We need a holder for the upper bearing of a vertical lift screw. Distances are from the axis of the lifted column, outward; heights are from the holder's underside.

The screw's axis is at 95 mm. Its journal carries a 10 × 19 × 5 mm ball bearing from 0.5 to 5.5 mm high and ends at 7.5 mm. The outer ring must be free to slide 0.5 mm each way as the screw warms. Behind is a flat wall at 114 mm, 5 mm thick, at the bottom of a channel 50 mm wide; screws can come through it from the back. In front, the column's surface passes at 81.5 mm. There is 50 mm free above.

A rubber ring, 17 × 25 mm, is glued underneath and stops the lift's nut. If the drive runs into it at full force, it pushes up with 1,440 N. Dry indoor air, 300 a year.

The stop's load, not the bearing's, sizes this block. It acts 19 mm from the wall and tries to tip the block about its upper edge. Two M4 screws sit 6 mm below that edge, so each takes 1,440 × 19 / 6 / 2 = 2,280 N, or 260 MPa in its thread. With 720 N of shear on each, that makes about 300 MPa; stainless screws of class 70 yield at 450 MPa.

The block is milled from 6061, 12 mm high and 40 mm wide, and tumbled. Its front stands at 82.5 mm, 1 mm clear of the column, with 6 mm corner radii. That leaves 3 mm of metal in front of the bearing.

The seat is bored from below to 19.02 mm, so the ring slides, and is 6 mm deep for a 5 mm bearing: 0.5 mm each way. Above it a 16 mm hole clears the journal and leaves a shoulder over the outer ring. The screw holes are drilled in a jig.

CAD program (OpenSCAD, mm):

```openscad
// Top block.

$fn = 96;

PITCH = 0.7;  // M4
FREE = 0.02;
EDGE = 0.5;  // broken edges and lead-ins
CHANNEL_X = 114;
SCREW_X = 95;
TOP_BEARING = [10, 19, 5];
TOP_BLOCK_H = 12;
TOP_BLOCK_W = 40;
TOP_BLOCK_R = 6;
TOP_BLOCK_SCREWS = [[-15, 6], [15, 6]];
FLOAT = 0.5;  // a far bearing may slide so much each way as its shaft warms
COLUMN_D = 163;
eps = 0.01;

// Holes go down from z = 0.
module drilled(d, depth) {
    translate([0, 0, -depth])
        cylinder(d = d, h = depth + eps);
}

module tapped(d, depth) {
    drilled(d, depth);
    drilled(d - PITCH, depth + 2 * PITCH);
}

// The chamfer at a hole's mouth.
module broken(d, size) {
    translate([0, 0, -2 * size])
        cylinder(r1 = d / 2 - size, r2 = d / 2 + size + eps, h = 2 * size + eps);
}

// A seat with its lead-in.
module bored(d, depth) {
    drilled(d, depth);
    broken(d, EDGE);
}

// The block from above, its two front corners rounded.
module outline() {
    front = COLUMN_D / 2 + 1;
    hull() {
        for (side = [-1, 1])
            translate([front + TOP_BLOCK_R, side * (TOP_BLOCK_W / 2 - TOP_BLOCK_R)])
                circle(r = TOP_BLOCK_R);
        translate([front + TOP_BLOCK_R, -TOP_BLOCK_W / 2])
            square([CHANNEL_X - front - TOP_BLOCK_R, TOP_BLOCK_W]);
    }
}

difference() {
    linear_extrude(TOP_BLOCK_H)
        outline();

    translate([SCREW_X, 0, 0])
        rotate([180, 0, 0]) {
            bored(TOP_BEARING[1] + FREE, TOP_BEARING[2] + 2 * FLOAT);
            drilled(16, TOP_BLOCK_H + eps);
        }

    for (p = TOP_BLOCK_SCREWS)
        translate([CHANNEL_X, p[0], p[1]])
            rotate([0, 90, 0])
                tapped(4, 8.5);
}
```
